- Final wheel of a gear motor; it turns the output shaft at 5 rpm either way.
- Datum: the shaft's shoulder, 6.97 mm across, facing down. Below it is a 6.0 mm seat, 3.0 mm long, of soft stainless steel with a straight knurl.
- Driver: 12 teeth, module 0.6, 20°, shift +0.3, 13.5 mm away, present over the whole height here. Ratio 2.75 : 1.
- Above: a bronze bush flange, 15 mm across, 0.38 mm over the datum. This wheel runs against it when the shaft is pulled up.
- Below: another wheel comes as high as 3.2 mm under the datum.
- Torque to pass into the shaft: 0.5 N m running, 1.8 N m in a jam.
- Oil or grease only at assembly.
- 50,000 a year.

The jam decides this wheel. On a 9.9 mm pitch radius, 1.8 N m is 182 N at the teeth. With 3.0 mm of face and a form factor of about 0.24, that is some 420 MPa at the root, so it is sintered steel hardened to 45 HRC.

It is one flat level with 33 teeth, the simplest shape to press. The 3.0 mm thickness fills the seat and leaves 0.2 mm over the wheel below.

A plain press fit could slip in a jam. The bore is therefore 5.91 mm with twelve grooves formed by the core rod, and its hard lands bite into the soft knurl. At 3 mm radius the jam puts 600 N on the joint, about 50 N for each land.

The top face butts on the shaft's shoulder and also takes thrust against the bronze flange; soaking in oil helps it there.

The part in CadQuery (millimetres):

```python
"""Output gear. z = 0 is its underside; its top, at z = 3, butts on the shaft's shoulder."""

from math import acos, cos, pi, radians, sin, tan
import cadquery as cq

STAGES = [(0.4, 12, 48, 0.2, 1.8), (0.5, 12, 40, 2.8, 5), (0.6, 12, 33, 5.5, 7.7), (0.6, 12, 33, 8.2, 11.2)]  # each stage's module, pinion teeth, wheel teeth, and heights of the wheel's lower and upper faces; the last wheel is this one
SHIFT, BACKLASH, PRESSURE = 0.3, 0.2, radians(20)  # shift and backlash in modules
SEAT_D = 6
KNURL_GRIP = 0.09
SPLINES, SPLINE_D = 12, 0.8  # grooves in the output gear's hard bore, into which the knurl is pressed


def teeth(module, count, shift):
    """Involute spur outline with round roots; one tooth points along +x."""
    base, tip, root = module * count / 2 * cos(PRESSURE), module * (count / 2 + 1 + shift), module * (count / 2 - 1.25 + shift)
    half = (pi / 2 + 2 * shift * tan(PRESSURE) - BACKLASH / 2) / count + tan(PRESSURE) - PRESSURE
    radii = [root + 0.35 * module + (tip - root - 0.35 * module) * k / 4 for k in range(5)]
    rolls = [acos(min(1, base / r)) for r in radii]
    flank = [(r, half - tan(roll) + roll) for r, roll in zip(radii, rolls)]
    pitch = 2 * pi / count

    def at(r, a):
        return r * cos(a), r * sin(a)

    outline = cq.Workplane("XY").moveTo(*at(radii[0], -flank[0][1]))
    for k in range(count):
        mid = k * pitch
        up = [at(r, mid - a) for r, a in flank]
        down = [at(r, mid + a) for r, a in flank[::-1]]
        outline = (
            outline.spline(up[1:], includeCurrent=True)
            .threePointArc(at(tip, mid), down[0])
            .spline(down[1:], includeCurrent=True)
            .threePointArc(at(root, mid + pitch / 2), at(radii[0], mid + pitch - flank[0][1]))
        )
    return outline.close()


def wheel(stage):
    return teeth(STAGES[stage][0], STAGES[stage][2], -SHIFT)


def splined_bore(depth):
    return (
        cq.Workplane("XY")
        .circle((SEAT_D - KNURL_GRIP) / 2)
        .extrude(depth)
        .polarArray((SEAT_D - SPLINE_D) / 2 + 0.25, 0, 360, SPLINES)
        .circle(SPLINE_D / 2)
        .extrude(depth)
    )


width = STAGES[3][4] - STAGES[3][3]
gear = wheel(3).extrude(width).cut(splined_bore(width))

result = gear
```
